The tail electronics of a drone need a weather cover that also carries two satellite antennas. Yearly need: 500.

Datum: the aircraft's middle, at the battery's rear face, level with the top of the electronics tray. The battery is 274 mm wide, reaches 120 mm forward and lifts straight up past the cover. Screws come up through the tray at 118 mm either side / 149 back, and 150 either side / 118 back. Wiring rises to 40 mm near the middle.

The antennas are 34 mm in diameter and 56 mm long. They stand 165 mm either side and 45 back, tops 104 mm up, and need a clear view of the sky through plastic. The frame's corner castings and their bolt heads reach 9 mm up within 204 mm either side. Beyond that the castings' hinge forks run on to 274 mm, and rise to 18 mm at 144 back. The frame's rails lie 163 to 198 mm either side; their tops are 25 mm below the datum at 65 forward, and rise to the rear at 8.5 degrees. A radar 104 mm wide starts 177 mm back, and its top is 66 mm below the datum.

Sun, rain and spray all year. Somebody will lean on it with 100 N.

ASA keeps its colour and toughness in the sun and lets the antennas' signals through, and it moulds well as a large thin shell. The wall is 2.8 mm, and folds in the roof stiffen it. The roof's 2.8 mm is measured upright, so square to its steep outer slopes it is 2.2 mm, and 1.9 mm at their front folds.

The cover is U-shaped in plan. Its two sides run forward beside the battery, about 4 mm clear at the lower edge and more above, as the walls lean away for draft. Behind the battery it leaves more than 7 mm. The pack therefore lifts out with the cover in place.

Each antenna has a hollow tower, about 42 mm across at the top, and its cap is bonded under the tower's roof. That holds it upright and dry without a hole.

Four posts hang from the roof to the tray and take thread-forming screws from below, so no screw head lets water in. They also pass a leaning hand's load to the tray. The sides' front ends lie 184 mm ahead of the nearest posts; if they sink 2 mm under a hand, they rest on the frame's rails. The side edges stay above the frame's bolts, and the rear wall has a notch round the radar.

The part in FreeCAD (millimetres):

```python
"""Tail cover. x runs across, y to the rear and z up; the brief's datum lies at (0, 217, 629.8)."""

import FreeCAD as App
import Part
from FreeCAD import Vector
from math import radians, sin, tan

PILOT = 3.4
SIDES = (1, -1)
FRAME_Z, FRAME_PITCH = 549, 8.5
RAIL_W = 35
RAIL_H = 65
BEAM_Y = 290
RAIL_TOP = RAIL_H / 2
RAIL_END = BEAM_Y + RAIL_W / 2
COVER_WALL, TRAY_T = 2.8, 2
TAIL_PLAN = [(73, 412), (119, 396), (177, 392), (207, 370), (209, 165), (196, 149), (139, 149), (139, 222)]
TAIL_ROOF = [(42, 682), (49, 688), (70, 688), (118, 669), (182, 666), (216, 640)]
TAIL_EDGE = [(140, 606), (194, 609), (201, 634), (245, 639), (300, 645), (350, 648), (354, 548)]
TAIL_POSTS, ANTENNA_AT = [(118, 366), (150, 335)], (165, 262)
RADAR_W = 104
RADAR_Z = (455, 564)
UP = Vector(0, 0, 1)


def both(half):
    """An outline that is symmetric about its second axis, from its right half."""
    return [*half, *((-p[0], *p[1:]) for p in half[::-1] if p[0])]


def inset(points, by):
    """The outline with every side moved in."""
    ring = [Vector(p[0], p[1], 0) for p in points]
    sides = list(zip(ring, ring[1:] + ring[:1]))
    hand = 1 if sum(a.cross(b).z for a, b in sides) > 0 else -1
    normals = [Vector(0, 0, hand).cross(b - a).normalize() for a, b in sides]
    moved = [p + (m + n) * (by / (1 + m.dot(n))) for p, m, n in zip(ring, normals[-1:] + normals, normals)]
    return [(p.x, p.y) for p in moved]


def polygon(points):
    """A closed wire of straight sides."""
    corners = [Vector(*p) for p in points]
    return Part.makePolygon(corners + corners[:1])


def ruled(rings):
    """A ruled loft through closed rings of corners."""
    return Part.makeLoft([polygon(ring) for ring in rings], True, True)


def drafted(points, z0, z1, draft):
    """Extrudes an outline from z0 to z1, narrowing by the draft angle."""
    far = inset(points, abs(z1 - z0) * tan(radians(draft)))
    return ruled([[(x, y, z) for x, y in ring] for ring, z in ((points, z0), (far, z1))])


def turned(profile):
    """Revolves a profile of (radius, height) about the z axis; a third number rounds that corner, but not the first or last."""
    corners = [Vector(p[0], 0, p[1]) for p in profile]
    edges = []
    last = corners[-1]
    for i, p in enumerate(corners):
        if len(profile[i]) > 2:
            radius = profile[i][2]
            a = (corners[i - 1] - p).normalize()
            b = (corners[i + 1] - p).normalize()
            half = a.getAngle(b) / 2
            start, end = p + a * (radius / tan(half)), p + b * (radius / tan(half))
            middle = p + (a + b).normalize() * (radius / sin(half) - radius)
            edges.append(Part.LineSegment(last, start).toShape())
            edges.append(Part.Arc(start, middle, end).toShape())
            last = end
        else:
            edges.append(Part.LineSegment(last, p).toShape())
            last = p
    return Part.Face(Part.Wire(edges)).revolve(Vector(0, 0, 0), UP, 360)


def boss(d, length, place, draft=0):
    """A round of diameter d at its place that narrows upward by the draft angle."""
    return Part.makeCone(d / 2, d / 2 - length * tan(radians(draft)), length, place)


FRAME = App.Placement(Vector(0, 0, FRAME_Z), App.Rotation(Vector(1, 0, 0), FRAME_PITCH))

# height of the tray's underside, from the bend where it turns level
TAIL_DECK = FRAME.multVec(Vector(0, RAIL_END + 8 - TRAY_T * tan(radians(FRAME_PITCH / 2)), RAIL_TOP)).z


def screw_posts(places, length, middle, room):
    """Bosses for thread-forming screws, from the middle of the cover's wall, cored down to the wall."""
    posts = []
    for place in places:
        post = boss(8.2, length, place, draft=-0.5).common(middle)
        pin = boss(PILOT + 0.1, length, place, draft=0.5).common(room)
        posts.append(post.cut(pin))
    return posts


TAIL_STANDS = [Vector(side * x, y, TAIL_DECK + TRAY_T) for x, y in TAIL_POSTS for side in SIDES]


def tail_form(wall=0):
    """The tail cover before its lower edge is trimmed, with both antenna towers; with a wall, the room under it."""
    crease = lambda x: (398, 17) if x < 100 else (381, 13)
    roof = [[(x, 130 + wall, z - 34 - wall) for x, z in TAIL_ROOF],
            [(x, 176, z - wall) for x, z in TAIL_ROOF],
            [(x, 340, z - wall) for x, z in TAIL_ROOF],
            [(x, crease(x)[0] - wall / 2, z - crease(x)[1] - wall) for x, z in TAIL_ROOF],
            [(x, 430 - wall / 2, z - crease(x)[1] - wall + crease(x)[0] - 430) for x, z in TAIL_ROOF]]
    form = ruled([both([*row, (row[-1][0], row[-1][1], 500)]) for row in roof])

    walls = drafted(inset(both(TAIL_PLAN), wall), 510, 700, 1.2)
    corners = [e for e in walls.Edges if 600 < e.CenterOfMass.z < 610]
    form = form.common(walls.makeFillet(9 - wall, corners))

    tower = turned([(0, 650), (30.5 - wall, 650), (29 - wall, 690 - wall, 2.8 - wall / 2), (24 - wall, 690 - wall, 1.5),
                    (21 - wall, 737 - wall, 2.5 - wall / 2), (0, 737 - wall)])
    for side in SIDES:
        x, y = side * ANTENNA_AT[0], ANTENNA_AT[1]
        form = form.fuse(tower.rotated(Vector(0, 0, 0), UP, 90 + 90 * side).translated(Vector(x, y, 0)))
        # the seam between the tower's foot and the roof
        foot = App.BoundBox(x - 34, y - 34, 645, x + 34, y + 34, 675)
        form = form.makeFillet(4 + wall / 2, [e for e in form.Edges if foot.isInside(e.BoundBox)])
    return form


TAIL_HEM = [(300, 490), (300, 548), (117, 548), (71, 519), (RADAR_W / 2 + 3.5, 519), (RADAR_W / 2 + 1, RADAR_Z[1] + 1)]

room = tail_form(COVER_WALL)
cover = tail_form().cut(room)

edge = polygon([(-220, y, z) for y, z in [(140, 490), *TAIL_EDGE, (355, 490)]])
cover = cover.cut(Part.Face(edge).extrude(Vector(440, 0, 0)))

hem = polygon([(x, 350, z) for x, z in both(TAIL_HEM)])
cover = cover.cut(Part.Face(hem).extrude(Vector(0, 70, 0)))

cover = cover.multiFuse(screw_posts(TAIL_STANDS, 60, tail_form(COVER_WALL / 2), room)).removeSplitter()

result = cover
Part.show(result)
```
